Four of these hold the lenses of each pair of rimless glasses, so 40,000 are needed a year. Each is held by a single bolt and must not turn on it.

Datum: the bolt hole's centre on the lens front, y toward the nearest lens edge, z forward.

- The lens front falls away toward the edge at 11°, and the bolt stands square to it. The edge is a flat face at y = 4.0, parallel to z, on lenses 2 to 5 mm thick. It is straight for at least 2.8 mm on one side of the bolt and 4.5 mm on the other.
- A sleeve flange, 3 mm across and 0.2 mm thick, lies on the lens under the part.
- The bolt is M1.4 with a head 2.2 mm across flats, tightened to 36 N.
- The frame is welded on at the plane y = 4.9, over an area of about 2.8 × 2.1 mm.
- It carries 86 N·mm without a set. The moment's axis lies in the lens plane: along the lens edge at the nose, at 45° to the edge at the temple.
- Opticians bend it to suit other lens curves; sweat reaches it.

A bolt alone is a pivot, so I add a second contact: an ear under the bolt head, and a brace along the lens edge that bears on both sides of the bolt. The brace is 7.8 mm long, enough to use the straight edge, though its end overhangs where the lens corner starts.

The size that matters is from hole to brace. The 1.45 mm hole lets the strap slip back 0.025 mm on the 1.4 mm bolt, so 3.97 mm against the lens's 4.0 would draw the brace on by only 0.005 mm. I make it 3.945 mm, and the bolt draws the brace on by 0.03 mm. Pressing alone wouldn't hold that, so the blank is pressed in titanium grade 2 with spare stock, and seat, brace face and hole are then milled in one set-up.

The ear is 3 mm across, like the flange, and 1.5 mm thick. The neck's weakest section is about 1.65 × 1.4 mm. At the nose it bends: 86 / 0.54 = 159 MPa. At the temple it also twists, to about 190 MPa, against a yield of 275. Flares of 1.3 mm radius lead into ear and brace.

The model, in CadQuery:

```python
"""Lens strap."""

from math import asin, cos, degrees, radians, sin, tan
import cadquery as cq

LENS_W = 49
LENS_R = 106  # base curve 5
EDGE = LENS_W / 2  # from the middle to each of the two sides that carry a strap
HOLE_IN = 4  # from the edge
LEAN = degrees(asin((EDGE - HOLE_IN) / LENS_R))  # the holes stand square to the lens
CLEAR = 1.45
WASHER_T = 0.2
EAR_D, FLARE_R, SEAT_R, FALL_R = 3, 1.3, 1.7, 6.3
EAR_T, NECK_W = 1.5, 1.6
BRACE_L, BRACE_T, BRACE_DEEP, BRACE_END = 7.8, 0.9, 2.9, 1
PINCH = 0.055  # the brace face is so much nearer the hole than the lens edge is: 0.03 to draw on, 0.025 for play on the bolt
SOFT = 0.25  # edge radius of the metalwork


def rims(part):
    """The edges in which a part's upright walls end."""
    walls = part.faces().filter(lambda f: abs(f.normalAt().z) < 0.01)
    return walls.edges().filter(lambda e: abs(e.tangentAt(0.5).z) < 0.99)


def ear_underside(y):
    return WASHER_T / cos(radians(LEAN)) - y * tan(radians(LEAN))


def rebate(floor=0, wall=0):
    """The room in which the lens lies, with so much stock under the ear and on the brace."""
    edge = HOLE_IN - PINCH - wall
    return (
        cq.Workplane("YZ")
        .polyline([
            (edge, ear_underside(edge) - floor),
            (-EAR_D, ear_underside(-EAR_D) - floor),
            (-EAR_D, -BRACE_L),
            (edge, -BRACE_L),
        ])
        .close()
        .extrude(BRACE_L, both=True)
    )


machined = True

top, brace = WASHER_T + EAR_T, BRACE_T + PINCH
base = cq.Workplane("XY", origin=(0, 0, -2 * BRACE_DEEP))
ear = (
    base.center(0, (WASHER_T + EAR_T / 2) * sin(radians(LEAN)))
    .circle(EAR_D / 2)
    .extrude(3 * BRACE_DEEP)
)
neck = base.center(0, HOLE_IN / 2).rect(NECK_W, HOLE_IN).extrude(3 * BRACE_DEEP)
bar = (
    base.center(0, HOLE_IN + BRACE_T - brace / 2)
    .rect(BRACE_L, brace)
    .extrude(3 * BRACE_DEEP)
    .edges("|Z")
    .fillet(0.4)
)
strap = (
    ear.union(neck)
    .union(bar)
    .edges("|Z")
    .filter(lambda e: abs(abs(e.Center().x) - NECK_W / 2) < 0.01)
    .fillet(FLARE_R)
)

# the front falls away from the bolt's seat
front = (
    cq.Workplane("XZ")
    .moveTo(0, top)
    .lineTo(SEAT_R, top)
    .tangentArcPoint((FALL_R, -FALL_R))
    .lineTo(0, top - FALL_R)
    .close()
    .revolve(360, (0, 0, 0), (0, 1, 0))
    .rotate((0, 0, 0), (1, 0, 0), -LEAN)
)
strap = strap.intersect(front)
strap = rims(strap).filter(lambda e: e.Center().z > -BRACE_DEEP).fillet(SOFT)

# round ends of the brace
ends = (
    cq.Workplane("XY")
    .box(BRACE_L + 0.1, 2 * BRACE_L, 2 * BRACE_DEEP)
    .edges("|Y")
    .fillet(BRACE_END)
)
strap = strap.intersect(ends)

if machined:
    hole = (
        cq.Workplane("XY")
        .circle(CLEAR / 2)
        .extrude(2 * top, both=True)
        .rotate((0, 0, 0), (1, 0, 0), -LEAN)
    )
    strap = strap.cut(rebate()).cut(hole)

result = strap
```
